- The skin round the operator's end of a robot's cabinet.
- Datum: the cabinet's middle in plan, z from the shell's lower edge. It must lie flush with a deck 600 wide and 800 long with R60 corners. The end face is at y = -400.
- It stands between foam gaskets at z = 0 and z = 459.7.
- On both sides a door hinge begins at y = -156.
- Screen: its case, 322 x 204, passes through at x = 0, z = 345. Its front frame is 340 x 222.
- Stop button dish on the right side at y = -284, z = 388: neck Ø79.2, four M3 screws on a 65 square.
- A steel flange, 28 wide, is welded inside the top edge.
- People lean on it with 200 N. Spray.
- 50 a year.

The shell wraps the end face and both corners in one sheet, so there is no upright seam on the end or at the corners. I use 1.52 mm DC01. It is laser cut flat with all its openings, then rolled to R60 at two corners. That needs no press tool, and the steel takes the welded flange.

The sides run back to y = -157, which leaves a 1 mm gap to each hinge.

The screen's window is 323 x 205, half a millimetre clear all round, and the screen's frame covers the edge by 8 mm or more. Only 12 mm of sheet remain above the window. Alone that strip would bend when the gasket is squeezed, so it relies on the flange behind it.

The stop button gets an 80 mm hole, and four holes of 4.2 take pressed-in M3 nuts, since M3 threads cut in 1.5 mm sheet would strip. The sheet is too soft for a leaning person across its full width, so the flat below the screen stays clear for a stiffener.

The part in FreeCAD (millimetres):

```python
"""Front shell."""

import FreeCAD as App
import Part
from FreeCAD import Vector

GASKET_GAP = 2
WIDTH, LENGTH, CORNER = 600, 800, 60
WAIST_Z = 310
DECK_Z = 780
SKIN, DECK, SEAM = 1.52, 6.35, 1  # stock gauges
UNDER_DECK = DECK_Z - DECK
SHELL_Z, SHELL_TOP = WAIST_Z + GASKET_GAP, UNDER_DECK - GASKET_GAP  # frame and shells stand between the gaskets of waist and deck
SCREEN_Z = 657
SCREEN_BACK = (322, 204)
STOP_Y = -284
STOP_Z = 700
DISH_HOLE = 80
DISH_SCREWS = 65
HINGE_Y = -135
HINGE_WIDE = 21
CLINCH_HOLE = 4.2


def corners(x, y):
    return [(a * x / 2, b * y / 2) for a in (-1, 1) for b in (-1, 1)]


def rounded_box(width, length, height, radius):
    """A box centred on the z axis, standing on z = 0, with rounded upright edges."""
    box = Part.makeBox(width, length, height, Vector(-width / 2, -length / 2, 0))
    return box.makeFillet(radius, [e for e in box.Edges if e.BoundBox.ZLength > height / 2])


def wrap(end, inner, outer, height):
    """A band round the body's front and its two corners, between two offsets from the skin, that ends at y = -end."""
    band = rounded_box(WIDTH + 2 * outer, LENGTH + 2 * outer, height, CORNER + outer)
    band = band.cut(rounded_box(WIDTH + 2 * inner, LENGTH + 2 * inner, height, CORNER + inner))
    x, y = WIDTH / 2 + outer, LENGTH / 2 + outer
    return band.common(Part.makeBox(2 * x, y - end, height, Vector(-x, -y, 0)))


def side_hole(y, z, d):
    """A cutter through the skin of the +x side."""
    return Part.makeCylinder(d / 2, 3 * SKIN, Vector(WIDTH / 2 - 2 * SKIN, y, z), Vector(1, 0, 0))


DISH_HOLES = corners(DISH_SCREWS, DISH_SCREWS)
FRONT_END_Y = HINGE_WIDE + SEAM - HINGE_Y
end = FRONT_END_Y
z0 = SHELL_Z
z1 = SHELL_TOP

# The cut edges of skirts, shells and doors are deburred to 0.3 on a brushing machine, and drawn square
sheet = wrap(end, -SKIN, 0, z1 - z0)

window = rounded_box(SCREEN_BACK[0] + 1, SCREEN_BACK[1] + 1, 3 * SKIN, 6)
window.Placement = App.Placement(
    Vector(0, -LENGTH / 2 + 2 * SKIN, SCREEN_Z - z0), App.Rotation(Vector(1, 0, 0), 90)
)

drilled = [side_hole(STOP_Y, STOP_Z - z0, DISH_HOLE)]
drilled += [side_hole(STOP_Y + y, STOP_Z - z0 + z, CLINCH_HOLE) for y, z in DISH_HOLES]

result = sheet.cut([window] + drilled).removeSplitter()
Part.show(result)
```
